Each station on our table keeps a reserved place for another cartridge. This part guides the latch slides that will one day hold it; until then it stays empty.

Datum: deck surface, z = 0, and the rail's centreline. The deck has two M3 threads on that line, 60 mm apart. End stops leave 105 mm between them. A slide has a runner 19.3 mm wide and 3.3 mm thick, a neck 15.3 mm wide, and a body whose underside is 2.4 mm above the runner. The runner's top must bear at z = 7 when the latch is tight.

If someone leans on the cartridge, two slides on one rail are each pulled upward with 250 N, 17 mm to one side of the centreline. The slides move by hand, dry. Four per table, 60 a year.

A runner that must slide lengthwise and resist lifting calls for a T-slot. I mill it in an aluminium block 24 mm wide, 105 mm long and 9 mm high, which fills the space between the stops.

The slot is 20 mm wide from z = 3 to 7, with a 16 mm mouth: 0.7 mm of play for runner and neck. The lips are 2 mm thick, which leaves 0.4 mm under the slide's body.

Two countersunk M3 holes in the slot's floor keep the screw heads out of the runner's way. The off-centre pull tries to tip the rail about its far edge, 12 mm from the screws: 500 N x 29 mm / 12 mm = 1,200 N, or 600 N a screw. On the M3 stress area of 5 mm² that is 120 MPa, which stainless screws take.

The part in FreeCAD (millimetres):

```python
"""Spare rail."""

import FreeCAD as App
import Part
from FreeCAD import Vector

Z = Vector(0, 0, 1)
CLEAR = {3: 3.4, 4: 4.5, 5: 5.5}
SINK_HEAD = {3: 6.72, 4: 8.96, 5: 11.2}  # ISO 10642
LATCH_W = 24
LATCH_RAIL_L = 105
LATCH_RAIL_H = 9
LATCH_HOLES = 60
T_SLOT_W, T_SLOT_Z, T_MOUTH = 20, (3, 7), 16


def span(x, y, z):
    """A block between two values of x, y and z."""
    return Part.makeBox(x[1] - x[0], y[1] - y[0], z[1] - z[0], Vector(x[0], y[0], z[0]))


def across(width):
    return -width / 2, width / 2


def countersunk(solid, points, way, m, depth):
    d, head = CLEAR[m], SINK_HEAD[m]
    for p in points:
        solid = solid.cut(Part.makeCylinder(d / 2, depth, p, way))
        solid = solid.cut(Part.makeCone(head / 2, d / 2, (head - d) / 2, p, way))
    return solid


def latch_rail(holes):
    rail = span(across(LATCH_W), across(LATCH_RAIL_L), (0, LATCH_RAIL_H))
    rail = rail.cut(span(across(T_SLOT_W), across(LATCH_RAIL_L), T_SLOT_Z))
    rail = rail.cut(span(across(T_MOUTH), across(LATCH_RAIL_L), (T_SLOT_Z[0], LATCH_RAIL_H)))
    rail = countersunk(rail, [Vector(0, y, T_SLOT_Z[0]) for y in holes], -Z, 3, T_SLOT_Z[0])
    return rail.removeSplitter()


result = latch_rail(across(LATCH_HOLES))
Part.show(result)
```
